The rear plate of a 260 mm three-jaw lathe chuck joins the body to an ISO 702-1 A2-8 spindle nose with its drive button; 500 are needed a year. Measured back from the body's rear face, it meets a 248 mm spigot whose shoulder lies 7 mm forward, three M12 screws on a 117 mm circle that reach 18 mm, three M16 screws on a 171.4 mm circle that reach 62 mm, and a 100 mm piston that must stop at 10 mm under 63 kN while its 94.4 mm retaining ring passes further. Three rails, 39 mm wide and centred 75 mm from the axis, 58 degrees before the M16 screws and 66 before the M12 ones, slide on its front and press rearward with 37 kN each, at up to 4,000 rpm in coolant, with G6.3 balance and removal for cleaning.

Spindle, body, piston and rails all bear on this plate, so it is turned from 42CrMo4 billet, drilled and tapped, and its seats are ground.

Its 40 mm thickness is a 10 mm well for the piston, a 12 mm web and the 18 mm taper. That leaves the M16 screws 22 mm in the spindle. The piston lands on the ledge round the 95 mm bore, with 63,000 N / 760 mm² = 83 MPa, and the 94.4 mm ring passes through.

The rim's lip fits over the spigot with 0.02 mm of play. It is 6.7 mm high against 7 mm, so the flat inner face seats first. All screw holes clear the rails. The M12 threads are engaged over 18 mm, and three M10 threads jack the flange off its close fit.

The drive button's pocket removes 36 g at 86 mm radius. Three holes in the opposite side of the rim remove nearly the same moment.

The model, in OpenSCAD:

```openscad
// Flange.

$fn = 96;

PLAY = 0.04;
DIA = 260;
BODY_H = 115;
SEAM = 108;
SPIGOT_D = 248;
EDGE = 1;
MOUNT_R = 171.4 / 2;
MOUNT_ANGLE = 33;
MOUNT_HOLE = 17.5;
TIE_R = 58.5;
TIE_ANGLE = 41;
STROKE = 32;
PISTON_D = 100;
PISTON_L = 58;
PISTON_AT = 35;
FLANGE_H = 40;
FLANGE_RIM = 26;
FLANGE_BORE = 95;
BOSS_D = 235;
BOSS_H = 7;
WELL_D = PISTON_D + 1;
WELL_DEEP = PISTON_AT + PISTON_L + STROKE - BODY_H;  // its floor stops the piston
SCORE_AT = 15;
SCORE_W = 4;
SCORE_DEEP = 1.5;
RECESS_D = SPIGOT_D + PLAY / 2;
TAPER_D = 139.719;  // short taper ISO 702-1, A2-8
TAPER_ANGLE = 7.125;
TAPER_L = 18;
BUTTON_ANGLE = MOUNT_ANGLE + 210;
BUTTON_D = 24.2;
BUTTON_DEEP = 10;
JACK_ANGLE = 11;
BALANCE_AT = 6;
BALANCE_D = 9;
BALANCE_ANGLES = [2, 82, 93];
BALANCE_DEEP = 23;

eps = 0.01;

// A solid of revolution about z from [diameter, z] corners.
module turned(profile) {
    rotate_extrude($fn = 360)
        polygon([for (p = profile) [p[0] / 2, p[1]]]);
}

// Places children evenly on a circle about z.
module polar(r, count, start) {
    for (i = [0 : count - 1])
        rotate([0, 0, start + i * 360 / count])
            translate([r, 0, 0])
                children();
}

// A hole through the whole flange.
module through_hole(d) {
    translate([0, 0, -FLANGE_H - eps])
        cylinder(d = d, h = FLANGE_H + 2 * eps);
}

// A hole from the rim towards the axis, at a depth behind the flat inner face, z = 0, that meets the body's rear face.
module radial_hole(angle, depth, d, deep, r = DIA / 2) {
    rotate([0, 0, angle])
        translate([r - deep, 0, -depth])
            rotate([0, 90, 0])
                cylinder(d = d, h = deep + 1);
}

lip = BODY_H - SEAM - 0.3;
taper_end = TAPER_D - 2 * TAPER_L * tan(TAPER_ANGLE);

module flange() {
    difference() {
        turned([
            [WELL_D, -WELL_DEEP],
            [WELL_D, 0],
            [RECESS_D, 0],
            [RECESS_D, lip - EDGE],
            [SPIGOT_D + 2 * EDGE, lip],
            [DIA - 2 * EDGE, lip],
            [DIA, lip - EDGE],
            [DIA, -SCORE_AT],
            [DIA - 2 * SCORE_DEEP, -SCORE_AT],
            [DIA - 2 * SCORE_DEEP, -SCORE_AT - SCORE_W],
            [DIA, -SCORE_AT - SCORE_W],
            [DIA, -FLANGE_RIM],
            [BOSS_D, BOSS_H - FLANGE_H],
            [BOSS_D, -FLANGE_H],
            [TAPER_D, -FLANGE_H],
            [taper_end, TAPER_L - FLANGE_H],
            [FLANGE_BORE, TAPER_L - FLANGE_H],
            [FLANGE_BORE, -WELL_DEEP]
        ]);

        polar(MOUNT_R, 3, MOUNT_ANGLE)
            through_hole(MOUNT_HOLE);

        polar(TIE_R, 3, TIE_ANGLE)
            through_hole(12);

        polar(TIE_R, 3, JACK_ANGLE)  // M10 jacking threads
            through_hole(10);

        polar(MOUNT_R, 1, BUTTON_ANGLE)  // for the drive button
            translate([0, 0, -FLANGE_H - eps])
                cylinder(d = BUTTON_D, h = BUTTON_DEEP + eps);

        for (a = BALANCE_ANGLES)
            radial_hole(a, BALANCE_AT, BALANCE_D, BALANCE_DEEP);
    }
}

flange();
```
